A drone's battery, about 340 g, slides in from the rear and is held by a thumb latch on each side; this is the left one. Distances are from the battery's middle plane and, fore and aft, from the latch's sliding axis. The body's catch is a rib whose inner face is 24.1 mm out and whose front face is 16.15 mm ahead. The battery's own side is 21.7 mm out there. The latch slides inward 1.2 mm in two forked guides, 6.6 and 16 mm out, whose slots are 4.21 and 4.41 mm wide. One spring, 4 mm across with a 3.1 mm bore, pushes both latches apart with about 3.6 N and ends 5.5 mm out. The thumb reaches the latch through a window about 8 mm long, which narrows forward from 8.5 to 4.6 mm, in a wall 1.75 mm thick that slants outward to the front by 24 degrees, its outside 24.3 mm out at the sliding axis, and the latch must not fall out through it. In a bad landing of five times gravity, each latch holds 8 N. Yearly need: 20,000.

Thumb key, arm, barb and guide stem all move together, so I mould them as one piece in PC-ABS.

The arm runs forward past the rib and ends in a barb that hooks 0.8 mm behind it. Pressing the key 1.2 mm frees it with 0.4 mm to spare. The barb's nose slopes, so the latch gives way by itself as the battery slides in. The arm is 4 mm high and 1.15 mm thick; 8 N on the barb, 1 mm off the arm's middle, pulls and bends it with about 11 MPa.

The stem starts at 4.4 mm and tapers with its draft. It lies in both guides with 0.07 mm of play a side at rest and 0.06 mm pressed in, and their spacing keeps the latch from tilting when the thumb presses off centre. A 2.6 mm nib at its end centres the spring.

The key follows the slanting wall and stands 0.7 mm proud, with a shallow dish for the thumb. A flange behind it is taller than the window and keeps the latch in.

CAD program (build123d, mm):

```python
"""Left latch. Key, arm and barb in one; its stem slides in two guides and carries the spring.
x points forward, y outward from the battery's middle plane, z up; the sliding axis lies at x = -45.5, z = 72.5."""

import math
from build123d import *

CUT = Mode.SUBTRACT
LEFT, RIGHT = SIDES = (1, -1)
UP = (0, 0, 1)
DRAFT = 1
LEAST = 0.6
LATCH_Z = 72.5
LATCH_X = -45.5
CATCH_X = -29
LATCH_SEAT = 5.5
LATCH_STEM = (4.4, 22.6)
LATCH_KEY, THUMB_REST = [(-49, 68.9), (-41.3, 70.4), (-41.3, 74.8), (-49, 77.2)], (-46.8, 0.45)  # a key is dished ahead of this x, so deep


def on(z=0, x=0, y=0):
    return Plane((x, y, z))


def side_view(y=0):
    """Sketches of (x, z) that grow toward -y."""
    return Plane((0, y, 0), x_dir=(1, 0, 0), z_dir=(0, -1, 0))


def handed(part, side):
    return part if side == LEFT else part.mirror(Plane.XZ)


def tan(angle):
    return math.tan(math.radians(angle))


def shape(points, plane=Plane.XY, r=0):
    """A face from its corners (u, v) or (u, v, radius)."""
    if sum(a[0] * b[1] - b[0] * a[1] for a, b in zip(points, points[1:] + points[:1])) < 0:
        points = points[::-1]
    corners, ends, edges = [Vector(p[0], p[1]) for p in points], [], []
    for k, here in enumerate(corners):
        back, ahead = ((corners[i % len(corners)] - here).normalized() for i in (k - 1, k + 1))
        radius, half = (points[k][2] if len(points[k]) > 2 else r), math.radians(back.get_angle(ahead) / 2)
        run = radius / math.tan(half) if half < 1.56 else 0
        ends.append((here + back * run, here + ahead * run))
        if run:
            edges.append(Edge.make_three_point_arc(ends[-1][0], here + (back + ahead).normalized() * (radius / math.sin(half) - radius), ends[-1][1]))
    edges += [Edge.make_line(a[1], b[0]) for a, b in zip(ends, ends[1:] + ends[:1]) if (a[1] - b[0]).length > 1e-6]
    face = Face(Wire(edges))
    return plane * (face if face.normal_at().Z > 0 else -face)


def post(d, at, height, way=UP, draft=0):
    """A round boss, pin or hole that narrows by its draft."""
    plane = Plane(at, z_dir=way)
    return Solid.make_cone(d / 2, d / 2 - height * tan(draft), height, plane) if draft else Solid.make_cylinder(d / 2, height, plane)


def block(x0, x1, y0, y1, z0, z1):
    return Solid.make_box(abs(x1 - x0), abs(y1 - y0), abs(z1 - z0), Plane((min(x0, x1), min(y0, y1), min(z0, z1))))


def slab(plane, low, high, size=400):
    """All that lies between two heights over a plane."""
    return plane * block(-size, size, -size, size, low, high)


def prism(face, height, draft=0):
    """A sketch drawn out along its normal, narrowing by its draft."""
    return Solid.extrude_taper(face, face.normal_at() * height, draft) if draft else Solid.extrude(face, face.normal_at() * height)


def ruled(*faces):
    return Solid.make_loft([face.outer_wire() for face in faces], ruled=True)


def tapered(points, plane, height, draft=LEAST, r=0):
    """An outline drawn out along its plane's normal between two sections, the far one smaller by the draft."""
    turn_of = sum(a[0] * b[1] - b[0] * a[1] for a, b in zip(points, points[1:] + points[:1]))
    return ruled(shape(points, plane, r), shape(inset(points, math.copysign(1, turn_of) * abs(height) * tan(draft)), plane.offset(height), r))


def inset(points, d):
    """An anticlockwise outline, d smaller all round."""
    corners, out = [Vector(*p) for p in points], []
    for k, here in enumerate(corners):
        a, b = (here - corners[k - 1]).normalized(), (corners[(k + 1) % len(corners)] - here).normalized()
        moved = here + Vector(-a.Y - b.Y, a.X + b.X) * (d / (1 + a.dot(b)))
        out.append((moved.X, moved.Y))
    return out


LATCH_SLOPE = Plane((-54, 20.5, 0), z_dir=(-6.9, 15.5, 0))  # the outside of the slanting wall with the window
side = LEFT

d, y = LATCH_STEM
with BuildPart() as latch:
    add(tapered(LATCH_KEY, side_view(19), -9, LEAST, 1.2) & slab(LATCH_SLOPE, -3, 0.7))
    dish = prism(shape(inset(LATCH_KEY, 0.7), side_view(28), 0.6), 9) & block(THUMB_REST[0], 0, 0, 30, 60, 90)
    add(dish & slab(LATCH_SLOPE, 0.7 - THUMB_REST[1], 2), mode=CUT)
    add(block(-48, -42.5, 18, 28, 68.4, 77.8) & slab(LATCH_SLOPE, -3, -1.8))
    arm = [(-43.5, 22.9), (CATCH_X + 5, 22.9), (CATCH_X + 5, 24), (CATCH_X + 0.8, 24.9), (CATCH_X, 24.9), (CATCH_X, 24.05), (-43.5, 24.05)]
    extrude(shape(arm, on(LATCH_Z - 2)), amount=4)
    add([post(d, (LATCH_X, y, LATCH_Z), y - LATCH_SEAT, (0, -1, 0), LEAST), post(2.6, (LATCH_X, LATCH_SEAT, LATCH_Z), 2.4, (0, -1, 0), DRAFT)])

result = handed(latch.part, side)
```
